- Carries the banknote unit of a vending machine and guards the cash behind it. 400 a year.
- Datum: the centre of the opening, at the door's front face; x right, y up.
- Opening: 150 x 365 mm. Behind it, on the top, bottom and right, is a frame 3 mm thick whose inner edge lies at x = 66 and y = ±173.5. The door shuts against that frame.
- Hinge: 300 mm long, on the left behind the door, pin at x = -72.5, leaf 12.5 wide.
- Banknote unit: 1.15 kg, face 90 x 128 mm, centred at (-8, 92.5). Its flange lies behind the door, with 4.5 mm holes at 74 x 144.
- Lock: 19 mm barrel with flats 16 mm apart; its 32 mm cam turns 6.7 mm behind the door's face.
- An earth connection is needed.
- Indoors; expect attempts to pry it open.

People will try to lever this door, so it is 3 mm steel: twice the thickness of a 1.5 mm sheet is eight times as stiff. The lock sets the upper limit. Door and frame together are 6 mm, and the cam passes 0.7 mm behind them.

At 140 x 355 mm it leaves 5 mm all round and laps the frame by 4 mm on three sides. A blade pushed into the gap there meets steel.

The window for the banknote unit is 91 x 129 mm. One lock goes in the upper right corner at (52, 156.5), where the unit's offset leaves room and the cam reaches past the frame's edge. Alone it would leave nothing to hold the lower right corner, 334 mm further down: even without its window the plate would twist nearly 7 mm open there under a pull of 100 N, and the door could be pried open. So a second lock of the same kind, keyed alike, goes at (52, -135), 42.5 mm above the door's lower edge. The same pull on the same plain plate then opens the corner by less than 1 mm, and the edge midway between the locks by about 1.5 mm. The lower cam can turn down and still clear the frame's lower edge by 6.5 mm.

Studs pressed in from the front hold the unit with nuts behind, so no screw can be undone from outside. One more serves the earth lead.

A flat plate needs only laser cutting. Its edges are broken, the studs are pressed in, the hinge is welded on, and the whole is then coated, with the studs' threads and the earth lead's seat masked: paint there would insulate the door from its earth. The model still shows only the bare plate with its holes: it lacks the broken edges, the studs, the hinge and the masked coating.

The model, in build123d:

```python
"""Payment door."""

from build123d import *

DOOR_HALF = 70
DOOR_ZS = (204, 559)
DOOR_LOCKS = [(52, 538), (52, 246.5)]  # the lower one keeps the corner below it from being levered open
DOOR_T = 3
BEZEL = (90, 128, 12)
BEZEL_AT = (-8, 474)
ACCEPTOR_STUDS = (74, 144)
EARTH_AT = {"mains": (-50, 120), "bonding": (-80, 120), "pedestal": (-78, -326), "payment door": (-45, -163), "rear door": (-140, -120)}
LOCK_D = 19
LOCK_FLATS = 16


def grid(w, h):
    return [Pos(i * w / 2, j * h / 2) for i in SIDES for j in SIDES]


def flat(places, home=Location()):
    """The places as points of a sketch that lies on home."""
    return [tuple((home.inverse() * p).position)[:2] for p in places]


SIDES = (-1, 1)
FLIP = Rot(180, 0, 0)
EARTHS = {name: Pos(*at) for name, at in EARTH_AT.items()}
DOOR_Z = sum(DOOR_ZS) / 2
ACCEPTOR, *PAYMENT_LOCKS = (Pos(x, z - DOOR_Z) for x, z in (BEZEL_AT, *DOOR_LOCKS))
ACCEPTOR_HOLES = [ACCEPTOR * p * FLIP for p in grid(*ACCEPTOR_STUDS)]


def lock_hole():
    with BuildSketch() as sketch:
        Circle(LOCK_D / 2 + 0.1)
        Rectangle(2 * LOCK_D, LOCK_FLATS + 0.2, mode=Mode.INTERSECT)
    return sketch.face()


def bore(places, d, home=Location()):
    """Round holes in the sketch that is being drawn."""
    with Locations(*flat(places, home)):
        Circle(d / 2, mode=Mode.SUBTRACT)


with BuildPart() as door:
    with BuildSketch():
        RectangleRounded(2 * DOOR_HALF, DOOR_ZS[1] - DOOR_ZS[0], 2)
        with Locations(ACCEPTOR):
            RectangleRounded(BEZEL[0] + 1, BEZEL[1] + 1, 3, mode=Mode.SUBTRACT)
        bore([*ACCEPTOR_HOLES, EARTHS["payment door"]], 4)
        for lock in PAYMENT_LOCKS:
            add(lock * lock_hole(), mode=Mode.SUBTRACT)
    extrude(amount=-DOOR_T)

result = door.part
```
